This rod carries the push of a crane's hand-pumped jack from the piston to the boom. Measured from the piston's top face, the piston has an M20×1.5 thread 26 mm deep, and a stop sleeve 131 mm long with a 30 mm bore stands on it round the rod. Above, the rod slides through a 36 mm guide with an O-ring and a wiper; the guide is fitted over the rod's upper end. The M20 pivot bolt crosses at 620 mm, between lugs 37 mm apart, and the boom's underside is 43 mm beyond it. The push reaches 42 kN with the jack shut. Pumping can give 35 kN with the jack fully out, 1,075 mm between its pins. Rain and grit reach the exposed length. The yearly number is 2,000.

The surface has to keep a seal tight for years outdoors, so the rod is hardened shaft steel, turned, ground and hard-chromed 20 µm thick. It runs at 35.9 mm in the 36 mm guide.

Buckling is no problem: even if the rod ran the whole 1,075 mm between the pins, it would buckle at 146 kN, over four times the 35 kN.

A neck of 29.8 mm takes the stop sleeve, which is caught between the piston and the step at 131 mm. The neck's end bears on the piston, and the M20×1.5 stud below only holds the two together. Without counting the sleeve, 42 kN on the 276 mm² of that shoulder is about 150 MPa.

The pivot is a plain 20.5 mm cross hole in the full diameter, so the guide passes over the end without a separate eye. The rod ends 22 mm beyond the hole's centre, with a 2 mm chamfer that leads the seal on. The O-ring and the wiper also have to cross the hole. The O-ring is squeezed by about 0.45 mm on the rod and swells into the hole by about as much, so sharp edges would nick it. Tape over them would have only 0.05 mm a side to pass through the guide. The hole's edges are therefore rounded by 1 mm and polished, and the eye is greased before the guide goes on.

The part in FreeCAD (millimetres):

```python
"""Ram."""

import FreeCAD as App
import Part
from FreeCAD import Vector

M20_HOLE = 20.5
EYE_R = 22
EYE_ROUND = 1
FLOOR = 80
NUT_Z = 586
RAM_D, RAM_NECK, RAM_STUD, RAM_STUD_L = 36, 30, 20, 23
SHUT_L, STROKE, PISTON_L = 740, 335, 40
STOP_TUBE_L = NUT_Z - FLOOR - STROKE - PISTON_L
RAM_EYE = SHUT_L - FLOOR - PISTON_L

d, top = RAM_D - 0.1, RAM_EYE + EYE_R

# neck and rod, upwards from the shoulder at z = 0
neck_r = (RAM_NECK - 0.2) / 2
ram = Part.makeCone(neck_r - 1.2, neck_r, 1.2).multiFuse([
    Part.makeCylinder(neck_r, STOP_TUBE_L - 1.2, Vector(0, 0, 1.2)),
    Part.makeCylinder(d / 2, top - 2 - STOP_TUBE_L, Vector(0, 0, STOP_TUBE_L)),
    Part.makeCone(d / 2, d / 2 - 2, 2, Vector(0, 0, top - 2)),
])

# undercut and stud, downwards from the shoulder
stud_r = RAM_STUD / 2
ram = ram.multiFuse([
    Part.makeCylinder((RAM_STUD - 2.4) / 2, 3, Vector(0, 0, -3)),
    Part.makeCylinder(stud_r, RAM_STUD_L - 3 - 1.2, Vector(0, 0, 1.2 - RAM_STUD_L)),
    Part.makeCone(stud_r - 1.2, stud_r, 1.2, Vector(0, 0, -RAM_STUD_L)),
])

# cross hole of the eye
pin = Part.makeCylinder(
    M20_HOLE / 2, 2 * RAM_D, Vector(0, -RAM_D, RAM_EYE), Vector(0, 1, 0)
)
ram = ram.cut(pin).Solids[0]

# its edges are rounded, as the O-ring and the wiper cross them
mouths = [e for e in ram.Edges if abs(e.CenterOfMass.y) > d / 4]
result = ram.makeFillet(EYE_ROUND, mouths)
Part.show(result)
```
